When a guillotine shear is first set up, its blade gap of 0.07 to 0.25 mm has to agree with the scale under the gap lever's pointer, and this part makes up the difference between one welded beam and the next. It lies between the beam's front jaw and the back of a bronze slider, 38 x 240 mm, which three M6 screws hold at 90 mm pitch, the middle one at its centre; the jaw backs all but the outer 4 mm of the width, and the space to fill is nominally 1 mm. The cut and the pull rod's slant press on it with 17 kN of thrust and, through a tilting moment of 4.0 kNm, with up to 25 kN more on one half of its length; grease and scale are about, and 120 are needed a year.

Thickness is the working dimension here. A thicker shim moves the beam forward and closes the blade gap by the same amount, so the fitter measures the gap and picks the thickness; 1 mm is the nominal one.

The shim is laser cut from stainless 304 shim stock. Such stock needs no machining on its faces and doesn't rust between jaw and slider, where rust would shift the gap. Near 1 mm it is graded in steps of about 0.1 mm, and a single sheet could leave the gap 0.05 mm off the scale. A sheet can also be some 0.03 mm off its nominal thickness. So the fitter measures the next thinner sheet with a micrometer and makes up the rest with one or two foils of 0.025, 0.05 or 0.075 mm, cut to the same outline and deburred like the sheet; these steps of 0.025 mm bring the thickness within about 0.015 mm.

It covers the slider's whole back, 38 x 240 mm, so the bronze is backed wherever the jaw reaches. On the loaded half the mean pressure is about 25,000 / 4,030 + 17,000 / 8,060 = 8 N/mm². The tilting moment's share grows from nothing at the middle to twice its mean at the end, where the pressure is about 2 x 6.2 + 2.1 = 14.5 N/mm², which is little for steel. Three 6.6 mm holes at 90 mm pitch let the slider's own screws pass and hold the shim in place. The corners are rounded by 2 mm.

CAD program (OpenSCAD, mm):

```openscad
// Slider shim. Its thickness is chosen so that the blade gap agrees with the lever's scale: a thicker one closes the gap

$fn = 96;

CLEAR_6 = 6.6;
SLIDER_L = 240;
SLIDER_HOLES = spaced(3, 90);
SHIM_T = 1;
GUIDE_T = 38;
CORNER_R = 2;

function spaced(count, pitch) = [for (k = [0 : count - 1]) (k - (count - 1) / 2) * pitch];

module centred(w, h, radius) {
    offset(r = radius)
        square([w - 2 * radius, h - 2 * radius], center = true);
}

rotate([90, 0, 0])
    linear_extrude(height = SHIM_T)
        difference() {
            centred(GUIDE_T, SLIDER_L, CORNER_R);
            for (z = SLIDER_HOLES)
                translate([0, z])
                    circle(d = CLEAR_6);
        }
```
